A hand pump for reagents stands on a glass bottle. This part joins the two and seals the bottle.

Heights are from the bottle's rim.
- Bottle: GL45 neck, thread 45 x 4, bore 30 mm; a 59 mm bead begins 24 mm below the rim.
- Pump: a flat PTFE flange, 41.5 mm across, is drawn down onto this part by a union nut with a 45 x 4 inside thread. The nut reaches 11.5 mm below the flange's face.
- A valve 14 mm across and a 6 mm tube hang from the flange's centre. An air hole opens 9.3 mm off the axis and must stay free.
- Drips from the pump return to the bottle without touching the glass joint.
- Tightened by hand: 2 N m on the bottle, 1.5 N m on the nut.
- Reagent vapour; steam at 121 °C.
- 20,000 a year.

The part is a cap below and a neck above, with an open middle. PP bears the steam and the vapour, and moulding on an unscrewing core forms the inside thread.

The skirt reaches 23 mm below the rim and so stops 1 mm above the bottle's bead. Inside, a ring 39 mm across and 0.5 mm high, with a crest only 0.2 mm wide, beds on the glass. A narrow crest needs little torque to seal.

The upper neck is 12.5 mm high, so the nut, which reaches down 11.5 mm, never bottoms. Its flat rim starts at 36 mm and carries the flange.

Between them the floor slopes inwards to a lip 29 mm across, which hangs 3 mm into the 30 mm neck and drops liquid past the joint. The opening, about 26 mm, clears valve, tube and air hole. Eighty small ribs round the foot give wet fingers a grip.

CAD program (CadQuery, mm):

```python
"""Adapter. A sharp bead beds on the bottle's rim. The funnel's lip hangs into the neck, and leads drips past that joint.
Heights here start at the skirt's foot; the bottle's rim lies at z = 23 (ADAPTER_DEPTH)."""

import cadquery as cq

DRAFT = 0.5
GL45 = (45, 4)
ADAPTER_D, ADAPTER_DEPTH, ADAPTER_H, ADAPTER_NECK_H, ADAPTER_BORE = 54, 23, 25.5, 12.5, 36
SEAL_D, SEAL_H, DRIP_LIP_D, DRIP_LIP_H, DRIP_LIP_T = 39, 0.5, 29, 3, 1.2
KNURL_D, KNURL_H, KNURLS = 56.4, 6, 80


def half_section(*points, rounds=None):
    """Half the section of a round piece, from (radius, height); rounds gives a radius for the corners of that number."""
    section = cq.Sketch().polygon([*points, points[0]])
    for corner, radius in (rounds or {}).items():
        nearest = cq.selectors.NearestToPointSelector((*points[corner], 0))
        section = section.reset().vertices(nearest).fillet(radius)
    return section.reset()


def grip_ribs(count, across, width, height, start=0):
    return (
        cq.Workplane("XY")
        .workplane(offset=start)
        .polarArray(across / 2 - 0.8, 0, 360, count)
        .rect(1.6, width)
        .extrude(height, taper=DRAFT)
    )


r, thread, bore, top = ADAPTER_D / 2, GL45[0] / 2, ADAPTER_BORE / 2, ADAPTER_H + ADAPTER_NECK_H
seal, ceiling, lip, tip = SEAL_D / 2, ADAPTER_DEPTH + SEAL_H, DRIP_LIP_D / 2, ADAPTER_DEPTH - DRIP_LIP_H
section = half_section((thread + 1.6, 0), (r + 0.6, 0), (r + 0.5, KNURL_H), (r, KNURL_H + 1), (r - 0.2, ADAPTER_H), (thread, ADAPTER_H),
                       (thread, top - 0.4), (thread - 0.4, top), (bore, top), (bore - 0.15, ADAPTER_H + 2), (lip - DRIP_LIP_T - 0.2, ADAPTER_DEPTH + 2),
                       (lip - DRIP_LIP_T, tip), (lip - 0.2, tip), (lip, ceiling), (seal - 0.6, ceiling), (seal - 0.1, ADAPTER_DEPTH),
                       (seal + 0.1, ADAPTER_DEPTH), (seal + 0.6, ceiling), (thread, ceiling), (thread, KNURL_H + 2), (thread + 1.5, KNURL_H),
                       rounds={4: 2, 9: 1, 13: 0.4, 18: 0.4})
adapter = (
    cq.Workplane("XZ")
    .placeSketch(section)
    .revolve(360, (0, 0, 0), (0, 1, 0))
    .union(grip_ribs(KNURLS, KNURL_D, 1.1, KNURL_H - 0.3))
)

result = adapter
```
